- Axle for every joint of a wooden toy claw: twelve per toy, 600,000 a year.
- Each joint has two plywood layers, 2.0 to 2.1 mm thick. One turns on the pin, in a 2.8 mm hole. The other grips it, in a 1.9 mm hole.
- At two joints a 1 mm washer with a 2.2 mm bore lies between the layers.
- A collar 2 mm high with a 1.9 mm bore is pushed on behind the gripping layer.
- The turning layer must never be clamped, however hard the pin is pressed in.
- At two joints the head lies in a 1.1 mm gap between moving parts.
- Up to 15 N across the pin. The whole toy should stay light.
- Children press the pins in and handle their ends. Ends may stand up to 5 mm out of the collar.

A shoulder prevents clamping. The journal is 2.6 mm across and 2.2 mm long, longer than the thickest layer, so the shoulder seats on the gripping layer or washer while 0.1 mm of play remains. The 2 mm shank is 0.1 mm tight in wood and collar, and 0.2 mm on the crests of its knurl. A plain shank would be 0.1 mm short of that grip, so a diamond knurl of about 0.5 mm pitch is rolled up from the shank's own metal, 4 mm long from 2.6 mm under the head and 2.1 mm across the crests. It passes the washer's 2.2 mm bore, and even behind a washer it reaches 1.3 mm into the collar. The program draws it as a smooth band at the size of its crests.

One length serves all joints. The thickest stack takes 2.2 + 1 + 2.1 + 2 = 7.3 mm, so a 10 mm pin still shows 2.7 mm for finding the collar.

The head is 3.8 mm across, to cover the 2.8 mm hole, and 0.8 mm high, to pass in the gap. At 600,000 a year cold heading pays: turning from 3.8 mm bar would make 63 percent chips. Aluminium keeps the pin at 0.12 g.

Radii of 0.2 mm under the head and 0.1 mm on the shoulder's outer edge suit the dies. The rim is rounded and the tip chamfered by 0.3 mm, for fingers and for entry.

CAD program (build123d, mm):

```python
"""Pivot pin. Flat head on z = 0, journal and shank toward -z."""

from build123d import *

SHEET = 2  # basswood plywood, sanded to this or up to 0.1 over
PIN_D, PIN_L = 2, 10
HEAD_D, HEAD_H = 3.8, 0.8
LEAD_IN, EDGE_R = 0.3, 0.3
END_PLAY = 0.2  # of the turning layer, in all, on the thinnest sheet
JOURNAL_D, JOURNAL_L = 2.6, SHEET + END_PLAY
KNURL_FROM, KNURL_L = 2.6, 4  # a diamond knurl, rolled at about 0.5 pitch, in the gripping layer and the collar
KNURL_D = PIN_D + 0.1  # across the crests
UNDER_HEAD_R, SHOULDER_R = 0.2, 0.1


def corners(sketch, *points):
    return [sketch.vertices().sort_by_distance((x, y, 0))[0] for x, y in points]


with BuildPart() as pin:
    with BuildSketch(Plane.XZ) as half:
        rim, throat, shoulder, tip = (HEAD_D / 2, HEAD_H), (JOURNAL_D / 2, 0), (JOURNAL_D / 2, -JOURNAL_L), (PIN_D / 2, -PIN_L)
        Polygon((0, -PIN_L), tip, (PIN_D / 2, -JOURNAL_L), shoulder, throat, (HEAD_D / 2, 0), rim, (0, HEAD_H), align=None)
        for corner, radius in ((rim, EDGE_R), (throat, UNDER_HEAD_R), (shoulder, SHOULDER_R)):
            fillet(corners(half, corner), radius)
        chamfer(corners(half, tip), LEAD_IN)
        with Locations((0, -KNURL_FROM)):  # the knurl, drawn as a smooth band at its crests
            Rectangle(KNURL_D / 2, KNURL_L, align=(Align.MIN, Align.MAX))
    revolve(axis=Axis.Z)

result = pin.part
```
